We need a block that steadies the lower end of a motor shaft against its belt. Datum: the shaft's axis, with z = 0 at the block's top face; x points away from the belt's pull.

- Shaft: 8 mm, from above, ending at z = -6. Its bearing is 8 x 16 x 5, top flush at z = 0; a shim and the pulley stand on the inner ring.
- Motor mount: a pillar stands on z = 0, from x = 21 to 30 and y = -16 to 16. In its foot, at x = 25.5, are M3 threads at y = ±6 and 3 mm dowels at y = ±12, standing out 2.5.
- Side plates: inner faces at y = ±32. Each has two slots for M3 at x = ±7.5, z = -4, along which block and mount slide 2 mm either way to tension the belt.

Peak torque of 4 N m on a 15.9 mm pitch radius pulls 250 N; allow 300 N at the bearing. Dust and pesticide mist. 200 a year.

The bearing, the pillar and both plates must keep their places under 300 N, so one stiff piece joins all three. I mill it from 6061, 8 mm thick: nothing here needs a stronger alloy, and 200 a year don't pay for a die.

A ring of 26 mm diameter leaves 5 mm around the bearing. The seat is 5 deep and 0.01 under size for a press fit, above a 13 mm hole that supports the outer ring and lets the shaft through.

Two 7 mm wide legs run from the ring to each plate. Their ends have M3 threads 8 deep, so screws through the slots clamp the block after tensioning. A 32 mm wide tongue reaches x = 30 under the pillar. It has 3.4 mm screw holes and 3.02 mm dowel holes, which slide over the pins and set the bearing in line with the motor. Inside corners have a 3.5 mm radius for the cutter.

CAD program (CadQuery, mm):

```python
"""Pinion block."""

import cadquery as cq

PITCH = {3: 0.5, 4: 0.7, 5: 0.8, 6: 1, 8: 1.25}
CLEAR = {3: 3.4, 4: 4.5, 5: 5.5, 6: 6.6}
MILL_R = 3.5  # inside corners of milled outlines
LEAD_IN = 0.4
DOWEL = 3
DOWEL_FIT = 0.02
SEAT_UNDER = 0.01  # bearing seats N7
MOUNT = 8
PILLAR = (21, 30, -16, 16)
PILLAR_SCREWS = 6
PILLAR_DOWELS = 12
B688 = (8, 16, 5)
HALF = 32  # to the inside of a side plate
LEG = 7  # width of a block's legs
PINION_LEGS = 7.5


def tapped(body, plane, points, d, depth):
    """Blind threads with their pilot holes."""
    return (
        body.copyWorkplane(plane)
        .pushPoints(points)
        .cboreHole(round(d - PITCH[d], 1), d, depth, depth=depth + 3 * PITCH[d])
    )


PILLAR_X = sum(PILLAR[:2]) / 2

ring = cq.Workplane("XY").circle(13).extrude(-MOUNT)
legs = (
    cq.Workplane("XY")
    .pushPoints([(-PINION_LEGS, 0), (PINION_LEGS, 0)])
    .rect(LEG, 2 * HALF)
    .extrude(-MOUNT)
)
pillar_seat = (
    cq.Workplane("XY")
    .moveTo((PINION_LEGS + PILLAR[1]) / 2, (PILLAR[2] + PILLAR[3]) / 2)
    .rect(PILLAR[1] - PINION_LEGS, PILLAR[3] - PILLAR[2])
    .extrude(-MOUNT)
)

housing = (
    ring.union(legs)
    .union(pillar_seat)
    .edges("|Z")
    .edges(cq.selectors.BoxSelector((-12, -17, -MOUNT - 1), (12, 17, 1)))
    .fillet(MILL_R)
)

# bearing seat with its lead-in
housing = (
    housing.copyWorkplane(cq.Workplane("XY"))
    .pushPoints([(0, 0)])
    .cboreHole(B688[1] - 3, B688[1] - SEAT_UNDER, B688[2])
    .edges(cq.selectors.NearestToPointSelector((0, 0, 0)))
    .chamfer(LEAD_IN)
)

housing = tapped(
    housing,
    cq.Workplane("XZ", origin=(0, -HALF, -MOUNT / 2)),
    [(-PINION_LEGS, 0), (PINION_LEGS, 0)],
    3,
    8,
)
housing = tapped(
    housing,
    cq.Workplane("ZX", origin=(0, HALF, -MOUNT / 2)),
    [(0, -PINION_LEGS), (0, PINION_LEGS)],
    3,
    8,
)

result = (
    housing.copyWorkplane(cq.Workplane("XY"))
    .pushPoints([(PILLAR_X, -PILLAR_SCREWS), (PILLAR_X, PILLAR_SCREWS)])
    .hole(CLEAR[3])
    .pushPoints([(PILLAR_X, -PILLAR_DOWELS), (PILLAR_X, PILLAR_DOWELS)])
    .hole(DOWEL + DOWEL_FIT)
)
```
